Two of these lie side by side in a power module, between live copper tracks and an earthed copper base.

- Insulation: 2.5 kV for one minute.
- Heat: the hottest chip, 7 x 7 mm, sends 28 W through it; allow 12 K across this layer.
- Room, from the module's centre: the housing's window reaches x = ±54.55 and y = ±24.7. In each corner a round column of radius 7.2 mm, centred at 54.5, 24.5, takes part of it.
- The pair has to fill the window as far as possible, for track area.
- Copper foil is bonded to both faces, and the lower one is soldered to the base.
- Cost matters more than the last few kelvin.
- 400,000 a year.

Alumina is the cheap insulator that still conducts heat. At 0.38 mm it holds about 0.38 × 15 = 5.7 kV, and the hottest chip loses 28 × 1000 × 0.38 / (24 × 49) = 9 K across it, even with no sideways spread. Aluminium nitride would save most of that but costs several times more.

Each card measures 53.6 x 48 mm. The pair leaves 0.4 mm at the seam and about 0.7 mm to the housing. The two outer corners are cut off by 10 mm, which clears the round columns by 0.7 mm; a straight cut is easier to grind than a hollow curve.

Tape casting gives one even thickness over a large, thin plate. Firing shrinkage strays by about 1%, or 0.5 mm on this length, more than the seam's gap. So the card is fired oversize and its edges are ground to size.

The part in OpenSCAD (millimetres):

```openscad
// Ceramic. The origin is the card's own centre, 27 mm from the module's; +x points outward, to the cut corners.

$fn = 96;

CERAMIC_L = 53.6;
CERAMIC_W = 48;
CERAMIC_T = 0.38;
CERAMIC_CORNER = 10;

module outline() {
    x = CERAMIC_L / 2;
    y = CERAMIC_W / 2;
    polygon([
        [-x, -y],
        [x - CERAMIC_CORNER, -y],
        [x, -y + CERAMIC_CORNER],
        [x, y - CERAMIC_CORNER],
        [x - CERAMIC_CORNER, y],
        [-x, y]
    ]);
}

linear_extrude(height = CERAMIC_T)
    outline();
```
